This is the front wall of a prosthetic hand's frame, carrying one end of four parallel shafts. Positions are x, z in mm from the wrist axis and the base's top face. It is held by three M3 screws at (-10, 12), (0, 6.5) and (10, 12) to an upright whose face lies 1 mm behind the plate's inner face. Two Ø2.02 dowels stand 2 mm out of the upright at (±6.1, 12.3).

M3 studs of the finger and thumb pivots pass at (-18, 48) and (20.5, 48). A 7 × 3 mm ball bearing sits at (0, 14.5), its inner side level with the upright's face, and a Ø5 × 2 mm flanged bush at (0, 29.5). A gear of 13.2 mm tip radius turns behind the plate about that bush. The finger pivot pushes in the plane with 270 N in a full grip and about 0.8 kN in an overload. Build 600 a year, light, for use under a glove.

The plate is 3 mm of 6061, milled. The stud bears on 3 × 3 mm, so 0.8 kN gives about 90 MPa. A Y shape, 27.6 mm wide at the waist with R5 ears round the pivots, leaves metal mostly between the loads.

A 1 mm pad round the screws and the bearing makes the contact with the upright. It also gives the 3 mm bearing its depth: the seat goes 3 mm into 4 and stays blind. The bush's seat is 2.1 mm deep and leaves 0.9 mm, so no gear shaft shows outside.

Pad, bearing seat, bush seat, dowel holes and stud holes are all cut from the inner face in one set-up, which keeps the gear centres true to each other. The dowel holes are 2.05 mm, so the plate comes off by hand. On the finger side the edge bulges to 16 mm radius about the gear and covers its teeth.

The part in FreeCAD (millimetres):

```python
"""Side plate. x and y here are the brief's x and z; the inner face lies on z = 0, with the outer face up."""

from math import asin, atan2, cos, degrees, dist, radians, sin, sqrt
import FreeCAD as App
import Part
from FreeCAD import Vector

LEAD_IN = 0.2  # chamfer on small turned edges
BEARING_PRESS = 0.006  # M6 in the housing; the shaft slides in this bearing, so that the plate comes off
M16, M2, M3 = 1.6, 2, 3
CLEAR = {M16: 1.8, M2: 2.2, M3: 3.2}  # holes that screws pass
PLATE_T = 3
PAD_H, PAD_D, BEARING_PAD_D = 1, 6, 9
PIVOT_Z = 48
FINGER_AT, THUMB_AT = (-18, PIVOT_Z), (20.5, PIVOT_Z)
SIDE_SCREWS = [(-10, 12), (0, 6.5), (10, 12)]
SIDE_HALF_W, SIDE_EAR_R, SIDE_SADDLE_R, SIDE_SADDLE_Z = 13.8, 5, 25, 46.2
SIDE_BOTTOM_Z, SIDE_CORNER_Z, SIDE_WAIST_Z, SIDE_BULGE_R = 3.2, 8.2, 33, 16
STUD_HOLE = 3.05
LOCATOR_R = 6.5
LOCATOR_ANGLES = (-20, -160)
LOCATOR_HOLE = 2.05
LOCATOR_DEPTH = 2.8
SECTOR = (0.6, 76, -0.4)
SECTOR_PINION = (0.6, 10, 0.4)
WHEEL = (0.4, 65, -0.4)
OUTPUT_PINION = (0.4, 10, 0.4)


def polar(r, angle, about=(0, 0)):
    return (about[0] + r * cos(radians(angle)), about[1] + r * sin(radians(angle)))


def heading(a, b):
    return degrees(atan2(b[1] - a[1], b[0] - a[0]))


def centres(a, b):
    return a[0] * (a[1] + b[1]) / 2


WHEEL_X = DRIVE_X = 0
WHEEL_AT = (WHEEL_X, PIVOT_Z - sqrt(centres(SECTOR, SECTOR_PINION) ** 2 - (WHEEL_X - FINGER_AT[0]) ** 2))
DRIVE_AT = (DRIVE_X, WHEEL_AT[1] - sqrt(centres(WHEEL, OUTPUT_PINION) ** 2 - (DRIVE_X - WHEEL_X) ** 2))
LOCATORS = [polar(LOCATOR_R, angle, DRIVE_AT) for angle in LOCATOR_ANGLES]
NOSE_HOLE = 5.5
BEARING_D = 7
BEARING_W = 3
GEAR_BUSH_D = 5
GEAR_BUSH_SEAT = 2.1


def line(a, b):
    return Part.LineSegment(Vector(*a), Vector(*b)).toShape()


def arc(a, b, c):
    return Part.Arc(Vector(*a), Vector(*b), Vector(*c)).toShape()


def outline(circles):
    """The face inside a line drawn anticlockwise round circles (x, y, r): r = 0 is a corner, r < 0 a hollow."""
    runs = []
    for a, b in zip(circles, circles[1:] + circles[:1]):
        way = heading(a, b) - degrees(asin((b[2] - a[2]) / dist(a[:2], b[:2])))
        runs.append((polar(a[2], way - 90, a), polar(b[2], way - 90, b), way))
    edges = []
    for circle, came, goes in zip(circles, runs[-1:] + runs[:-1], runs):
        if circle[2]:
            turn = (goes[2] - came[2]) % 360
            if circle[2] < 0:
                turn -= 360  # a hollow is followed clockwise
            edges.append(arc(came[1], polar(circle[2], came[2] + turn / 2 - 90, circle), goes[0]))
        edges.append(line(goes[0], goes[1]))
    return Part.Face(Part.Wire(edges))


def seat(d, depth, at, z, edge=LEAD_IN):
    """A flat-bottomed seat that runs up from z, with its lead-in."""
    points = [(0, 0), (d / 2 + edge, 0), (d / 2, edge), (d / 2, depth), (0, depth), (0, 0)]
    profile = Part.Face(Part.makePolygon([Vector(x, 0, y) for x, y in points]))
    return profile.revolve(Vector(0, 0, 0), Vector(0, 0, 1), 360).translated(Vector(*at, z))


def hole(d, at):
    return Part.makeCylinder(d / 2, PAD_H + PLATE_T + 2, Vector(*at, -PAD_H - 1))


def side_plate_faces():
    saddle = ((FINGER_AT[0] + THUMB_AT[0]) / 2, SIDE_SADDLE_Z + SIDE_SADDLE_R, -SIDE_SADDLE_R)
    left, right = (-SIDE_HALF_W, SIDE_CORNER_Z), (SIDE_HALF_W, SIDE_CORNER_Z)
    body = outline([(*left, 0), (*right, 0), (SIDE_HALF_W, SIDE_WAIST_Z, 0), (*THUMB_AT, SIDE_EAR_R), saddle, (*FINGER_AT, SIDE_EAR_R), (-SIDE_HALF_W, SIDE_WAIST_Z - 2, 0)])
    bottom = Part.Face(Part.Wire([arc(left, (0, SIDE_BOTTOM_Z), right), line(right, left)]))
    # the bulge that guards the wheel
    top, low = polar(SIDE_BULGE_R, 150, WHEEL_AT), polar(SIDE_BULGE_R, 215, WHEEL_AT)
    middle = polar(SIDE_BULGE_R, (150 + 215) / 2, WHEEL_AT)
    bulge = Part.Face(Part.Wire([arc(top, middle, low), line(low, WHEEL_AT), line(WHEEL_AT, top)]))
    return [body, bottom, bulge]


def pad_face():
    """The seat of the side plate on the upright."""
    return outline([*[(*at, PAD_D / 2) for at in SIDE_SCREWS], (*DRIVE_AT, BEARING_PAD_D / 2)])


body, bottom, bulge = [face.extrude(Vector(0, 0, PLATE_T)) for face in side_plate_faces()]
plate = body.multiFuse([bottom, bulge]).removeSplitter()
plate = plate.fuse(pad_face().extrude(Vector(0, 0, -PAD_H))).removeSplitter()

cuts = [hole(CLEAR[M3], at) for at in SIDE_SCREWS]
cuts += [hole(STUD_HOLE, at) for at in (FINGER_AT, THUMB_AT)]
cuts.append(seat(BEARING_D - BEARING_PRESS, BEARING_W, DRIVE_AT, -PAD_H))
cuts.append(seat(NOSE_HOLE, BEARING_W + LEAD_IN, DRIVE_AT, -PAD_H))
cuts.append(seat(GEAR_BUSH_D, GEAR_BUSH_SEAT, WHEEL_AT, 0))
cuts += [seat(LOCATOR_HOLE, LOCATOR_DEPTH, at, -PAD_H) for at in LOCATORS]
for tool in cuts:
    plate = plate.cut(tool)

result = plate.removeSplitter()
Part.show(result)
```
